A spray drone measures its distance to a glass wall with two 24 GHz radars under its nose, and each needs a housing that keeps off rain and spray while the radar looks forward through it. Taking a datum on the body's flat underside, M3 nuts sit in the plate at 0 and 52 mm behind; the 20 g radar, 22 wide, 18 long and 30 high, stands 28 mm ahead on two M3 holes 12 mm apart in its base, and its lead leaves upward through a grommet 16 mm across, 28 mm ahead and 5 mm inboard. Another housing begins 25 mm inboard and a leg's flange 85 mm behind. The plate ends 15 mm outboard as far as 24 mm ahead, widens to 23 mm outboard at 40 mm ahead, and from there its front corner is cut aslant, to 10 mm outboard at 65 mm ahead. Three M3 screw heads, 5.7 mm across, stand 1.7 mm below it: 8.5 mm outboard at 36 mm behind and at 14 mm ahead, and 11.2 mm outboard at 43 mm ahead; 80 housings are needed a year.

The plate above already makes a lid, so the pod is an open tub, 32 wide, 130 long and 50 mm deep. The lid falls short outboard: the side wall stands 1 mm past the plate's edge behind the widening, and the front corner 2 mm. The wall can't move inward, because the screw head at 43 mm ahead is only about 0.4 mm inside it. With a front 1.8 mm thick at the rim, the corner would leave a slit about 0.4 mm wide that lets rain in; the thicker front closes it, and the plate laps the opening there by 0.5 mm. To stop water creeping in over so narrow a lap, the rim is bedded in silicone sealant when the pod is fitted, with a bead along the plate's edge and round that corner. At 80 a year it is printed in PA12 and dyed orange, with no mould to pay back.

The sides and floor are 1.6 mm, and the raked front is 3.6 to 3.8 mm. A front of 1.8 to 2 mm wouldn't be thin to the radar: its 12.5 mm wave shortens to about 7.5 mm in PA12, at a relative permittivity near 2.8, so that front would be a quarter of a wave thick and reflect about a fifth of the power on each pass. The front therefore grows inward to about 3.7 mm, half a wave, which lets nearly all of it through; the loss through a wet wall is still to be measured. The radar stands on the floor over two 3.4 mm holes, with 3.4 mm free on each side, and the open top lets its lead rise straight to the grommet.

Two 9 mm columns run the full depth for the fixing screws. A 6.4 mm well in each lets the screw head up to a 3 mm seat near the plate, so short M3 x 8 screws serve and the tub's depth isn't squeezed. A 4 mm hole in the floor drains condensation. The front is raked by 14 mm.

CAD program (build123d, mm):

```python
"""Radar pod."""

from build123d import *

def both(*points):
    """The points and their mirror images across x = 0."""
    return [(side * x, y) for x, y in points for side in (1, -1)]


CLEAR = {2.2: 2.4, 3: 3.4, 3.5: 3.9, 4: 4.5}  # clearance holes
DRAIN = 4
RADOME = (32, 130, 50)
RADOME_BOSSES = [(0, -52), (0, 0)]
RADOME_FRONT = 1.9  # added inside the front, which makes it 3.7 thick: half the radar's wave in PA12
TUB_WALL = 1.6
TUB_RAKE = 14
TUB_CORNER = 8
TUB_EDGE = 5
TUB_BOSS = 9
TUB_WELL = 6.4
TUB_SEAT = 3
RADAR_Y = 28
UNIT_SCREW = 6  # half the pitch of the two screws under a small unit
DOWN = (Align.CENTER, Align.CENTER, Align.MAX)


def tub(size, bosses, front=0):
    """An open housing that hangs from z = 0, with a raked front, wells for its screws and a drain."""
    def form(inset, top, front=0):
        w, l, h = size[0] / 2 - inset, size[1] / 2 - inset, size[2] - inset
        with BuildPart() as solid:
            with BuildSketch(Plane.YZ):
                Polygon((-l, top), (-l, -h), (l - TUB_RAKE - front, -h), (l - front, top), align=None)
            extrude(amount=w, both=True)
            fillet(solid.edges().group_by(Axis.Z)[1], TUB_CORNER - inset)
            fillet(solid.edges().group_by(Axis.Z)[0], TUB_EDGE - inset)
        return solid.part

    with BuildPart() as housing:
        add(form(0, 0))
        add(form(TUB_WALL, 1, front), mode=Mode.SUBTRACT)
        with Locations(*bosses):
            Cylinder(TUB_BOSS / 2, size[2] - TUB_WALL / 2, align=DOWN)
            Hole(CLEAR[3] / 2)
        with Locations(*[(x, y, -TUB_SEAT) for x, y in bosses]):
            Cylinder(TUB_WELL / 2, size[2], align=DOWN, mode=Mode.SUBTRACT)
        with Locations((0, -size[1] / 4)):
            Hole(DRAIN / 2)
    return housing.part


with BuildPart() as pod:
    add(tub(RADOME, RADOME_BOSSES, RADOME_FRONT))
    with Locations(*both((UNIT_SCREW, RADAR_Y))):
        Hole(CLEAR[3] / 2)

result = pod.part
```
